A lift's motor drives a toothed belt beside a 30 × 30 mm slotted aluminium column. The part wanted holds the motor and lets a technician set the belt's tension.

Datum: the middle of the column's front face at pulley height; x toward the belt, y toward the column's back.

- Column: one slot 8 mm wide, running vertically at x = 0.
- Motor: NEMA 23 face, pilot 38.1 mm, four M5 threads on a 47.14 mm square. Its shaft lies along x at y = 41; its face stands at x = 66, with the body beyond.
- Pulley: centred at x = 36.
- Belt pull on the pulley: up to 300 N upward. The motor weighs 2 kg.
- Room: 35 mm below the shaft to the chassis; a cable chain passes at y = 76.
- Yearly need: 120.

Steel sheet with one fold does this job: one leg lies on the column's front, the other carries the motor. Laser cutting places all the holes in one operation, and no weld can pull the motor face out of square.

Two screws, 40 mm apart, go into nuts in the column's slot. Loosened, the whole bracket slides along the slot and tensions the belt, so the holes can be round.

Both legs are 4 mm thick and 64 mm high. The belt pulls 41 mm behind the front leg and twists it by 300 × 41 = 12,300 N mm. The stress is 3 × 12,300/(64 × 4²) = 36 MPa. The twist is about an axis parallel to the motor shaft, so it does not tilt the pulley. The belt also runs 28 mm inside the side leg and twists that a little, but the motor's flange stiffens most of it.

The legs end 32 mm below the shaft and at y = 73, clear of chassis and chain. The pilot hole has 0.3 mm of play.

The model, in build123d:

```python
"""Motor bracket, drawn with the belt toward -x: x runs opposite to the brief's."""

from build123d import *

RIGHT = (1, 0, 0)
FRONT = (0, -1, 0)
CLEAR = {3: 3.4, 4: 4.5, 5: 5.5, 6: 6.6, 8: 9}
PROFILE = 30
COLUMN_Y = 57
GUIDE_BLOCK = (34, 28, 61)
RAIL_Y = COLUMN_Y + PROFILE / 2
CARRIAGE_Y = RAIL_Y + GUIDE_BLOCK[1]
PULLEY_D = 30.7
LIFT_BELT = (15, 1.7)
PULLEY_Y = CARRIAGE_Y - PULLEY_D / 2 - LIFT_BELT[1] - 0.05
MOTOR_X, MOTOR_PLATE_T, MOTOR_PLATE_H, MOTOR_PLATE_PITCH = 66, 4, 64, 40
NEMA_PITCH = 47.14
NEMA_PILOT = 38.1
NEMA_HOLES = [(x * NEMA_PITCH / 2, y * NEMA_PITCH / 2) for x in (-1, 1) for y in (-1, 1)]


def facing(point, way, across=None):
    """A place whose z points along way."""
    return (Plane(point, across, way) if across else Plane(point, z_dir=way)).location


def peg(d, points, way, length, mode=Mode.ADD):
    with Locations(*[facing(p, way) for p in points]):
        Cylinder(d / 2, length, align=(Align.CENTER, Align.CENTER, Align.MIN), mode=mode)


def drill(d, points, way, depth):
    peg(d, points, way, depth, Mode.SUBTRACT)


def folded(points, t, r, plane):
    """The section of a bent sheet along its middle line; r is the inside radius."""
    with BuildSketch() as s:
        with BuildLine():
            FilletPolyline(*points, radius=r + t / 2)
        trace(line_width=t)
    return plane * s.sketch


t, face = MOTOR_PLATE_T / 2, PULLEY_Y - COLUMN_Y + PROFILE / 2
with BuildPart() as p:
    extrude(folded([(PROFILE / 2, -t), (t - MOTOR_X, -t), (t - MOTOR_X, face + MOTOR_PLATE_H / 2)], MOTOR_PLATE_T, MOTOR_PLATE_T, Plane.XY), MOTOR_PLATE_H / 2, both=True)
    drill(CLEAR[5], [(0, 0, k * MOTOR_PLATE_PITCH / 2) for k in (-1, 1)], FRONT, MOTOR_PLATE_T)
    drill(NEMA_PILOT + 0.3, [(-MOTOR_X, face, 0)], RIGHT, MOTOR_PLATE_T)
    drill(CLEAR[5], [(-MOTOR_X, face + y, z) for y, z in NEMA_HOLES], RIGHT, MOTOR_PLATE_T)

result = p.part
```
